Lift arms, guide links and push arms of a robot are built from pairs of steel plates and end in pivots. This part is the barrel of each pivot. It joins the two plates and houses the bearings.

- The pivot hangs in a fork 116 mm wide inside.
- Two flanged bronze bushes, one from each end: 50.05 mm outside, 40 mm long including a flange 5 mm thick and 65 mm across.
- At the left pivots shims go between flange and fork, 3 mm a side on average, and leave 1 mm of end play in all. The right pivots have no shims and float, with 7 mm in all.
- The plate pair measures 90 mm over its outer faces; its holes are cut to suit.
- Worst load: 56 kN across the pivot.
- Wet and dirty, slow swings.
- 300 a year.

The fork sets the length: 116 less two flanges, two shims and the end play leaves 99 mm. The barrel then stands 4.5 mm proud of the plates on each side, which gives a ledge for the weld all round.

I turn it from S355 hollow bar, which welds readily to structural plate and saves drilling out the core. Outside it is 70 mm. The 10 mm wall left after boring keeps the bushes round when they are pressed in, and the 65 mm flanges find a full face to sit on.

The finished bore is 50 mm right through, so both bushes share one straight seat. It is finished with a boring bar after the arm is welded, in line with its partner across the machine, because welding pulls any earlier bore out of true and a reamer would only follow it. A boss turned to its full 50 mm from the start would leave nothing to bore, so I turn it to 46 mm, for 2 mm of stock a side. Chamfers of 1 mm, cut after the boring, lead the bushes in; those of the turned bore go with the stock.

The part in build123d (millimetres):

```python
"""Pivot boss."""

from build123d import *

CUT = Mode.SUBTRACT
FORK = 116
EDGE_BREAK = 1
BUSH_D = 50
BORE_STOCK = 2  # a side, bored out to BUSH_D after the arm is welded
BUSH_FLANGE_T = 5
END_PLAY = 1
SHIM_T = 3  # picked at assembly, 0 to 6: the left pivots set each weldment sideways, the right ones float
BOSS_D, BOSS_L = 70, FORK - 2 * (BUSH_FLANGE_T + SHIM_T) - END_PLAY
outside = BOSS_D
inside = BUSH_D - 2 * BORE_STOCK
length = BOSS_L
edge = EDGE_BREAK

with BuildPart() as piece:
    with BuildSketch():
        Circle(outside / 2)
        Circle(inside / 2, mode=CUT)
    extrude(amount=length)
    chamfer(piece.edges().filter_by(GeomType.CIRCLE), edge)

result = piece.part
```
